- Floor and partition of a rack controller's power bay; 400 a year, dusty room air.
- Datum, mm: x right of centre, y behind the front panel's face, z above the bottom cover. Points are x/y.
- Panels: faces at y 4 and 284; M4 screws at x −17.5, z 17.75 and 89.25.
- Bottom cover, M3: 6/18, 6/129, 6/240, 180/18, 180/240.
- Right side: groove z 8.5–10.6, x 216–220.
- Top cover slides at z 107.
- Heat sink: x −7–26, y 24–283, z 10–63; M3 from below at 23/34, 23/140, 23/262. Air from the left bay enters its fins at the rear.
- Transformer: 3.7 kg, M6 at 144/76.
- Boards, underside z 16.5, M3: 40.5/151, 161.5/151, 88.5/209, 40.5/267, 161.5/267, 176/151, 208/151, 176/201, 208/201.
- Partition, M4 at y/z: cable mounts 115/48.5, 180/56.5, 174/76.5, 236/76.5; earth 30/92.5, 258/74.5.
- Floor earth, M4: 208/216.
- Cables with plugs cross the partition's top, y 170–241. A clip-on trim covers the edge under them; 6 mm foam on the partition's right face, z 88–107, seals round them up to the top cover.

The transformer puts 3.7 × 9.81 = 36 N on the floor, so the part is 1.5 mm steel, about three times as stiff as aluminium of equal thickness. The zinc coating guards it and leaves bare metal for the earth points. Floor and partition are one laser-cut piece, with a single 1.5 mm bend radius throughout.

Rims 18 mm high stiffen the floor's front and rear edges. The rear one starts at x = 30 mm, clear of the sink. The right edge reaches 3.5 mm into the side's groove.

The partition stands 0.5 mm from the fin tips, so the air stays between the fins. It enters through a 60 × 42 mm window at the sink's rear end. Flanges at both ends turn to the left, away from the sink, and meet the panels.

The top edge stays 1 mm below the sliding cover. An 84 × 19.5 mm notch is open upwards, so cables are laid in with their plugs on; a closed hole would have to pass every plug.

The model, in OpenSCAD:

```openscad
// Chassis. Floor of the power bay, with the wall that parts it from the signal bay.
// Here z counts from the ground under the feet, 13.5 mm below the brief's zero.

$fn = 96;
eps = 0.01;

FOOT_H = 12;
SHEET = 1.5;
BEND_R = 1.5;
BEND = SHEET + BEND_R;
INNER_H = 53.5;
SIDE_L = 280;
MID = FOOT_H + SHEET + INNER_H;
PANEL_T = 4;
CLEAR_3 = 3.4;
CLINCH_HOLE_3 = 4.2;
CLINCH_HOLE_4 = 5.4;
CLINCH_HOLE_6 = 8.7;

function grid(dx, dy, at = [0, 0]) =
    [for (i = [-1, 1], j = [-1, 1]) at + [i * dx / 2, j * dy / 2]];

SIDE_WEB = 220;
WALL_SCREWS = [[-17.5, -35.75], [-17.5, 35.75]];
DRIVE_AT = [26.5, 146];
DRIVE_HOLES = [[14, 5], [135, 5], [14, 121], [135, 121], [62, 63]];
MAINS_AT = [171, 146];
MAINS_HOLES = grid(32, 50, [21, 30]);
WALL_X = -9;
WALL_TOP = 119.5;
FLANGE = 14.5;
FLANGE_H = 82;
FLOOR_Z = 22;
RIM_H = 18;
RIM_GAP = 0.25;
RIMS = [[0, 214], [30, 214]];  // front and rear rim, from and to
LEGS = concat(grid(174, 222, [93, 129]), [[6, 129]]);
AIR_WINDOW = [60, 42];  // the air enters the fins here and leaves them at the transformer
AIR_WINDOW_AT = [240, 52.5];
NOTCH = [84, 19.5];
NOTCH_Y = 205;
CHASSIS_STUD = [208, 216];
WALL_STUDS = [[30, 106], [258, 88]];
SIGNAL_POSTS = [[115, 62], [180, 70]];
POWER_POSTS = [[174, 90], [236, 90]];
SINK_X = 26;
SINK_BASE = 6;
SINK_FEET = [34, 140, 262];
TOROID_AT = [144, 76];

y = PANEL_T + SIDE_L / 2;
rim_y = SIDE_L / 2 - RIM_GAP - BEND;
length = SIDE_L - 2 * BEND - 2 * SHEET;

function board_holes(at, holes) = [for (h = holes) at + h];

// Round holes, as a flat profile.
module holes(points, d) {
    for (p = points) translate(p) circle(d = d);
}

module rounded_rectangle(size, r) {
    offset(r) square(size - [2 * r, 2 * r], center = true);
}

// A flange that runs out along +x and bends up to +z; the origin is the middle
// of the bend's start, on its outside.
module flange(width, height) {
    rotate([90, 0, 0])
        linear_extrude(width, center = true) {
            intersection() {
                translate([0, BEND]) difference() {
                    circle(BEND);
                    circle(BEND_R);
                }
                square(BEND);
            }
            translate([BEND_R, BEND]) square([SHEET, height - BEND]);
            // lap into the flat sheet
            translate([-eps, 0]) square([2 * eps, SHEET]);
        }
}

module floor_sheet() {
    translate([0, 0, FLOOR_Z])
        linear_extrude(SHEET) difference() {
            union() {
                translate([WALL_X + BEND, y - length / 2])
                    square([SIDE_WEB - 0.5 - WALL_X - BEND, length]);
                for (i = [0, 1])
                    translate([RIMS[i][0], i == 0 ? y - rim_y : y])
                        square([RIMS[i][1] - RIMS[i][0], rim_y]);
            }
            holes(concat(board_holes(DRIVE_AT, DRIVE_HOLES),
                         board_holes(MAINS_AT, MAINS_HOLES), LEGS), CLINCH_HOLE_3);
            holes([for (v = SINK_FEET) [SINK_X - SINK_BASE / 2, v]], CLEAR_3);
            holes([TOROID_AT], CLINCH_HOLE_6);
            holes([CHASSIS_STUD], 4);
        }
}

module wall() {
    translate([WALL_X + BEND, y, FLOOR_Z])
        mirror([1, 0, 0]) flange(length, WALL_TOP - FLOOR_Z);
    translate([WALL_X, y - SIDE_L / 2 + BEND, MID - FLANGE_H / 2])
        cube([SHEET, SIDE_L - 2 * BEND, FLANGE_H]);
    for (s = [-1, 1])
        translate([WALL_X + SHEET, y + s * (SIDE_L / 2 - BEND), MID])
            rotate([-s * 90, 0, 0]) rotate([0, -90, 0])
                flange(FLANGE_H, FLANGE + SHEET);
}

module rims() {
    for (i = [0, 1]) {
        s = 2 * i - 1;
        translate([(RIMS[i][0] + RIMS[i][1]) / 2, y + s * rim_y, FLOOR_Z])
            rotate([0, 0, s * 90]) flange(RIMS[i][1] - RIMS[i][0], RIM_H);
    }
}

module wall_openings() {
    translate([WALL_X - eps, 0, 0])
        rotate([90, 0, 90]) linear_extrude(SHEET + 2 * eps) {
            translate(AIR_WINDOW_AT) rounded_rectangle(AIR_WINDOW, 5);
            translate([NOTCH_Y, WALL_TOP]) rounded_rectangle([NOTCH[0], 2 * NOTCH[1]], 1);
            holes(concat(WALL_STUDS, SIGNAL_POSTS, POWER_POSTS), 4);
        }
}

difference() {
    union() {
        floor_sheet();
        wall();
        rims();
    }
    wall_openings();
    for (w = WALL_SCREWS)
        translate([w[0], y, MID + w[1]])
            rotate([90, 0, 0]) cylinder(d = CLINCH_HOLE_4, h = SIDE_L + 2, center = true);
}
```
